Lid of a small toy bin, moved by a motor. Datum: centre of the bin's rim, on its top; y to the rear.

- Rim: 59.4 mm square outside, corners 11.5 mm in front and 8.5 behind.
- Hinge: two lugs on the bin, 3.0 wide at x = ±20, radius 1.8, bored for 1.5 mm pins at y = 28, z = 1.8. Under each lug the rim is notched 0.9 mm deep, from |x| = 15.45 to 24.55. Opens 35 degrees.
- A separate panel covers the top at z = 15.3 and runs down the front slope to z = 4.5, sunk 0.7 mm. It has four 1.6 mm pegs at (±9, ±19), and two forks that hang through at y = 2, |x| = 17 to 23, 4 mm across.
- Lid and panel together: 12 g at most, for the motor's sake.
- A tug on the open lid puts 10 N on each hinge.
- Must be easy to lift by finger. 100,000 a year.

Weight and a clean outside ask for a thin ABS moulding. The side walls are 1.15 mm. The front wall is 1.8, because the panel's tongue sinks 0.7 mm into it and a finger recess 0.6 mm. The recess is open at the top and only shows where to lift: the finger goes under the lid's lower edge, which stands out 2.1 mm from the rim. The roof is 1.0 mm, with a 28 x 32 mm window that the panel hides and that saves 0.9 g.

At 63.6 mm square the lid overhangs the rim by 2.1 mm all round. Eight ribs, each 0.9 mm wide, land on the rim when it shuts. Behind, the lower band is cut away, so that it can swing clear of the rim.

Each hinge lug sits between two knuckles, 2.2 mm wide with 0.25 mm of play, so the 10 N is shared by both ends of the pin. The pin is pressed in through a 2 mm hole in the lid's rear corner and stops in a blind inner knuckle. One slide at each rear corner of the mould forms that bore.

The model, in build123d:

```python
"""Lid, drawn shut. Here z = 0 lies 79.5 mm below the top of the bin's rim."""

import math
from build123d import *

DRAFT = 0.7  # of hidden walls, ribs and bosses
THIN = 1.0  # the roof, and the inner blade of each of the panel's forks
TIGHT = 0.02  # the hinge pin's bore is this much under the pin
PLAY = 0.2
RIM_Z = 79.5
RIM_R = 11.5
TAPER = 0.095
CORE = 18.2  # half the distance between the centres of the rim's front corners
SEAM = 0.12
LID_Z, BAND_Z, ROOF_Z, TOP_Z = 77.8, 82.6, 94.8, 96
LID_HALF, LID_FRONT_R, LID_REAR_R, BEVEL = 31.8, 11.5, 8, 0.63
LID_WALL, LID_FRONT_WALL = 1.15, 1.8
PANEL_Z = 84
PANEL_CHIN = 17.4
PANEL_BROW = 22.4
PANEL_SINK = 0.7
RECESS_Z, RECESS_W, RECESS_DEPTH = 80.8, 12, 0.6
STAKE = (9, 19)
STAKE_D = 1.6
ROOF_WINDOW = (14, 16)
HINGE_Y, HINGE_Z, HINGE_X, HINGE_R, HINGE_W = 28, 81.3, 20, 1.8, 3
PIN_D = 1.5
HINGE_PIN_L = 7.5
LANDS_FRONT, LANDS_SIDE, RIB_W = (10, 17), (-12, 12), 0.9  # ribs by which the shut lid lies on the rim
LUG_W, LUG_R, LUG_GAP, PUNCH_D = 2.2, 2, 0.25, 2  # closed eyes for the pins, and the way in for the hinge pins
ARM_X = 19.4
ARM_W = 2.3
ARM_PIN = (2, 86)  # under the shut lid
FORK_X = (ARM_X - ARM_W / 2 - LUG_GAP, ARM_X + ARM_W / 2 + LUG_GAP)
KNUCKLE_X = (HINGE_X - HINGE_W / 2 - LUG_GAP, HINGE_X + HINGE_W / 2 + LUG_GAP)
HINGE_PIN_X = KNUCKLE_X[1] + LUG_W - HINGE_PIN_L
SLOPE = math.tan(math.radians(DRAFT))


def outline(*corners):
    """A face through corners (u, v) or (u, v, radius)."""
    spots, runs = [Vector(*c[:2]) for c in corners], []
    for k, corner in enumerate(corners):
        here, r = spots[k], corner[2] if len(corner) > 2 else 0
        back, on = (spots[k - 1] - here).normalized(), (spots[(k + 1) % len(spots)] - here).normalized()
        half = math.radians(back.get_angle(on)) / 2
        leg = r / math.tan(half)
        runs.append([here + back * leg, here + (back + on).normalized() * (r / math.sin(half) - r), here + on * leg] if r else [here])
    edges = []
    for run, following in zip(runs, runs[1:] + runs[:1]):
        edges += [Edge.make_three_point_arc(*run)] if len(run) == 3 else []
        edges += [Edge.make_line(run[-1], following[0])] if (run[-1] - following[0]).length > 1e-6 else []
    face = Face(Wire(edges))
    return face if face.normal_at().Z > 0 else -face


def both_sides(*corners):
    """A face that is symmetric about u = 0, from the corners of its +u half."""
    return outline(*corners, *[(-c[0], *c[1:]) for c in corners[::-1]])


def rect(u0, u1, v0, v1, r=0):
    return outline((u1, v0, r), (u1, v1, r), (u0, v1, r), (u0, v0, r))


def disc(u, v, d):
    return Face(Wire.make_circle(d / 2, Plane((u, v, 0))))


def square(half, front_r, rear_r, front=None):
    return both_sides((half, -(front or half), front_r), (half, half, rear_r))


def pad(face, root, tip, draft=DRAFT, mode=Mode.ADD):
    """The sketch lies at height root and narrows toward tip."""
    way = math.copysign(1, tip - root)
    face = Pos(0, 0, root) * (face if way > 0 else -face)
    return extrude(face, abs(tip - root), dir=(0, 0, way), taper=draft, mode=mode)


def rib(xs, ys, tip, root, r=0, mode=Mode.ADD):
    """A drafted rib or pocket; its sizes hold at the tip."""
    grow, (x0, x1), (y0, y1) = abs(tip - root) * SLOPE, sorted(xs), sorted(ys)
    return pad(rect(x0 - grow, x1 + grow, y0 - grow, y1 + grow, r and r + grow), root, tip, mode=mode)


def hole(x, y, d, z0, z1):
    pad(disc(x, y, d), z0, z1, 0, Mode.SUBTRACT)


def across(face, x0, x1, mode=Mode.ADD):
    """A sketch in (y, z), drawn out along x."""
    return extrude(Plane.YZ.offset(x0) * face, abs(x1 - x0), dir=(x1 - x0, 0, 0), mode=mode)


def along(face, y0, y1, mode=Mode.ADD, draft=0):
    """A sketch in (x, z), drawn out along y."""
    return extrude(Plane.XZ.offset(-y0) * (face if y1 < y0 else -face), abs(y1 - y0), dir=(0, y1 - y0, 0), taper=draft, mode=mode)


def turned(face, mode=Mode.ADD):
    """A sketch in (r, z), revolved about z."""
    return revolve(Plane.XZ * face, Axis.Z, mode=mode)


def stack(*sections, mode=Mode.ADD):
    """A ruled loft through sections (height, sketch)."""
    return add(Solid.make_loft([Pos(0, 0, z) * face.outer_wire() for z, face in sections], ruled=True), mode=mode)


def mirrored(x, y):
    return [(x, y), (-x, y)]


def four(x, y):
    return mirrored(x, y) + mirrored(x, -y)


def wall_r(z):
    return RIM_R - TAPER * (RIM_Z - z)


def front_y(z, inset=0.0):
    return inset - CORE - wall_r(z)


def lid_plan(z, inset=0.0, front_inset=None):
    """The lid's section: an upright band, then a bevel on all four sides."""
    lean = max(z - BAND_Z, 0) * BEVEL + (min(z, BAND_Z) - LID_Z) * SLOPE
    half = LID_HALF - lean
    return square(half - inset, LID_FRONT_R - inset - 0.6 * lean, LID_REAR_R - inset - 0.35 * lean, half - (front_inset or inset))


def panel_outline(grow=0.0):
    """The dark panel seen from the front: the whole roof, and a tongue down the front bevel."""
    return both_sides((PANEL_CHIN + grow, PANEL_Z - grow, 3.5), (PANEL_BROW + grow, ROOF_Z, 3), (LID_HALF, ROOF_Z), (LID_HALF, TOP_Z + 1))


def panel_seat():
    with BuildPart() as seat:
        stack(*[(z, lid_plan(z, PANEL_SINK)) for z in (BAND_Z, ROOF_Z)])
    return seat.part


def hinge_bore(side):
    """A hinge pin's seat in the lid: through the outer knuckle, blind in the inner one, and reached through the rear corner"""
    r, mouth = (PIN_D - TIGHT) / 2, KNUCKLE_X[1] + LUG_W
    with BuildPart() as bore:
        turned(outline((0, HINGE_PIN_X), (r, HINGE_PIN_X), (r, mouth - 0.25), (PUNCH_D / 2, mouth), (PUNCH_D / 2, LID_HALF + 2), (0, LID_HALF + 2)))
    return Plane((0, HINGE_Y, HINGE_Z), z_dir=(side, 0, 0)) * bore.part


def fork_windows():
    """The panel's two forks hang through these"""
    y, half = ARM_PIN[0], LUG_R + 0.4
    return [rect(*sorted((side * (FORK_X[0] - THIN - 0.3), side * (FORK_X[1] + LUG_W + 0.15))), y - half, y + half, 0.3) for side in (1, -1)]


def lid_relief():
    """The rear band is cut away so that it swings clear of the rim"""
    x = LID_HALF - LID_REAR_R + 2
    return both_sides((x + 1.5, LID_Z), (x, HINGE_Z - 0.2, 1))


def roof_window():
    """The panel closes it"""
    x, y = ROOF_WINDOW
    return rect(-x, x, -y, y, 3)


under = ROOF_Z - THIN
with BuildPart() as room:
    knee = BAND_Z - 0.3
    stack(*[(z, lid_plan(level, LID_WALL, LID_FRONT_WALL)) for z, level in ((LID_Z, LID_Z), (knee, BAND_Z), (under, under + 0.3))])
    along(lid_relief(), HINGE_Y - 1, LID_HALF + 1)
    for side in (1, -1):  # a knuckle on each side of the bin's hinge lugs
        for x in (KNUCKLE_X[0] - LUG_W, KNUCKLE_X[1]):
            with BuildPart(mode=Mode.SUBTRACT):
                across(disc(HINGE_Y, HINGE_Z, 2 * HINGE_R), -LID_HALF, LID_HALF)
                across(outline((HINGE_Y - HINGE_R, HINGE_Z), (LID_HALF, HINGE_Z), (LID_HALF, ROOF_Z), (HINGE_Y - HINGE_R - 0.2, ROOF_Z)), -LID_HALF, LID_HALF)
                rib((side * x, side * (x + LUG_W)), (HINGE_Y - 3, LID_HALF), HINGE_Z - HINGE_R - 0.1, ROOF_Z, mode=Mode.INTERSECT)
    reach = -front_y(RIM_Z, 2)
    for side in (1, -1):
        for x in LANDS_FRONT:
            rib((side * x - RIB_W / 2, side * x + RIB_W / 2), (-LID_HALF, -reach), RIM_Z, ROOF_Z, mode=Mode.SUBTRACT)
        for y in LANDS_SIDE:
            rib((side * reach, side * LID_HALF), (y - RIB_W / 2, y + RIB_W / 2), RIM_Z, ROOF_Z, mode=Mode.SUBTRACT)
with BuildPart() as recess:
    along(panel_outline(SEAM), 0, -LID_HALF - 1)
    add(panel_seat(), mode=Mode.SUBTRACT)
with BuildPart() as lid:
    stack(*[(z, lid_plan(z)) for z in (LID_Z, BAND_Z, ROOF_Z)])
    fillet([e for e in lid.edges() if abs(e.bounding_box().min.Z - BAND_Z) < 0.01 and e.bounding_box().size.Z < 0.01], 0.8)
    add(recess.part, mode=Mode.SUBTRACT)
    add(room.part, mode=Mode.SUBTRACT)
    along(both_sides((RECESS_W / 2, RECESS_Z, 0.5), (RECESS_W / 2 + 1.8, PANEL_Z)), RECESS_DEPTH - LID_HALF, -LID_HALF - 1, Mode.SUBTRACT)
    for x, y in four(*STAKE):
        hole(x, y, STAKE_D + PLAY, under, ROOF_Z)
    for window in (roof_window(), *fork_windows()):
        pad(window, under, ROOF_Z, 0, Mode.SUBTRACT)
    add([hinge_bore(side) for side in (1, -1)], mode=Mode.SUBTRACT)

result = lid.part
```
